- This gear passes the drive from a micro servo's first gear to its clutch. It spins freely on a 1.2 mm steel shaft that turns at another speed.
- Heights are from the shaft's shoulder, 1.8 mm across, which carries the gear. The output gear lies above, from 4.8 mm.
- Both mates turn on one parallel axis, 6.0 mm away:
  - the first gear's 10-tooth pinion, module 0.25, profile shift +0.35, from -0.2 to 1.5 mm; ratio 3.8:1;
  - the clutch's 31-tooth wheel, module 0.3, profile shift -0.3, from 1.9 to 4.6 mm, which sinks 0.26 mm when it slips; ratio 31:9.
- The clutch's spring seat, 4.8 mm across, hangs down to 1.55 mm on that axis. The first gear's wheel reaches up to -0.2 mm.
- Pressure angle 22.5°.
- Worst load: 16 N mm, both ways; up to 1,050 rpm.
- The surrounding wall has a radius of 5.17 mm.
- Air of 30 to 70% humidity; 500,000 a year.

The wheel must slip in between two neighbours on the other axis: above the first gear's wheel and below the clutch's spring seat. At 1.1 mm thick it keeps 0.2 mm below and 0.45 mm above, before end play. The pinion fills the rest of the 4.65 mm length, so the clutch's wheel stays fully in mesh, sunk or not.

Nine teeth of module 0.3 carry 16 / 1.35 = 12 N. Their roots leave 0.47 mm round the 1.23 mm bore. Eight teeth would leave 0.32 mm, too little for a ring under that load.

Wheel and pinion are one PA6 moulding, with both sets of teeth and the bore in the same half of the tool. The wheel has 38 teeth and is 9.79 mm across. Its radius is 0.02 mm under the tooth data, as room for swelling.

The gear has 0.15 mm of end play. Three gates feed it evenly, and shallow wells keep their scars below the running face.

The part in build123d (millimetres):

```python
"""Second gear."""

from math import acos, cos, degrees, pi, radians, sin, tan
from build123d import *

stage_2 = (0.25, 10, 38, 0.35, 1.3)
stage_3 = (0.3, 9, 31, 0.3, 1.18)
pressure_angle, backlash, root_round = 22.5, 0.03, 0.4  # degrees, mm, modules
pinion_addendum, wheel_addendum, wheel_root_gap = 0.9, 1, 0.06  # modules, modules, mm; the round roots clear the corners of the tips
swell_room = 0.02  # the nylon wheels of gears 1 and 2 swell in damp air, so they are this much smaller in radius
running_play = 0.03
pin_chamfer = 0.1
shaft_d = 1.2
shaft_bore_d = shaft_d + running_play
gear_2_face = 1.1
gear_2_l = 4.65
gates, gate_r, gate_well_d, gate_well_depth = 3, 2.4, 1.2, 0.2
UP = (Align.CENTER, Align.CENTER, Align.MIN)


def level(z):
    return Plane.XY.offset(z)


def polar(r, angle):
    return r * cos(angle), r * sin(angle)


def teeth(z, module, count, shift, addendum, dedendum, turn, thinner=0):
    """Involute spur teeth with fully rounded roots, at height z; the first tooth points along turn (radians)."""
    alpha = radians(pressure_angle)
    pitch_r = module * count / 2
    base_r, tip_r, root_r = pitch_r * cos(alpha), pitch_r + module * (shift + addendum), pitch_r + module * (shift - dedendum)
    start_r = max(base_r, root_r + root_round * module)

    def half(r):
        roll = acos(base_r / r)
        return (pi / 2 + 2 * shift * tan(alpha) - (backlash / 2 + thinner) / module) / count + tan(alpha) - alpha - tan(roll) + roll

    flank = [(r, half(r)) for r in (start_r + share * (tip_r - start_r) for share in (0, 0.1, 0.35, 0.65, 1))]
    step = 2 * pi / count
    rise, fall = [polar(r, turn - h) for r, h in flank], [polar(r, turn + h) for r, h in flank[::-1]]
    with BuildLine() as tooth:
        Spline(*rise)
        ThreePointArc(rise[-1], polar(tip_r, turn), fall[0])
        Spline(*fall)
        ThreePointArc(fall[-1], polar(root_r, turn + step / 2), polar(start_r, turn + step - half(start_r)))
    with BuildSketch(level(z)) as outline:
        make_face([edge.rotate(Axis.Z, degrees(k * step)) for k in range(count) for edge in tooth.edges()])
    return outline.sketch


def pinion_teeth(z, stage):
    """A stage's pinion, with a tooth toward +X."""
    return teeth(z, stage[0], stage[1], stage[3], pinion_addendum, stage[4], 0)


def wheel_teeth(z, stage, smaller=0, thinner=0):
    """A stage's wheel, with a gap toward -X; smaller comes off its radius, thinner off each tooth."""
    module, _, count, shift, _ = stage
    return teeth(z, module, count, -shift - smaller / module, wheel_addendum, pinion_addendum + wheel_root_gap / module, pi + pi / count, thinner)


def rim_at(part, z, d, x=0):
    """The round edge of that diameter, at that height, about the axis at x."""
    return [e for e in part.edges().filter_by(GeomType.CIRCLE) if abs(e.radius - d / 2) < 0.02 and (e.arc_center - Vector(x, 0, z)).length < 0.01]


wheel = stage_2
pinion = stage_3
face = gear_2_face
length = gear_2_l
bore = shaft_bore_d
thinner = 0

with BuildPart() as gear:
    extrude(wheel_teeth(0, wheel, swell_room, thinner), face)
    extrude(pinion_teeth(face, pinion), length - face)
    Cylinder(bore / 2, length, align=UP, mode=Mode.SUBTRACT)
    chamfer(rim_at(gear, 0, bore), pin_chamfer)
    with PolarLocations(gate_r, gates):
        Cylinder(gate_well_d / 2, gate_well_depth, align=UP, mode=Mode.SUBTRACT)  # sinks the gates' scars

result = gear.part
```
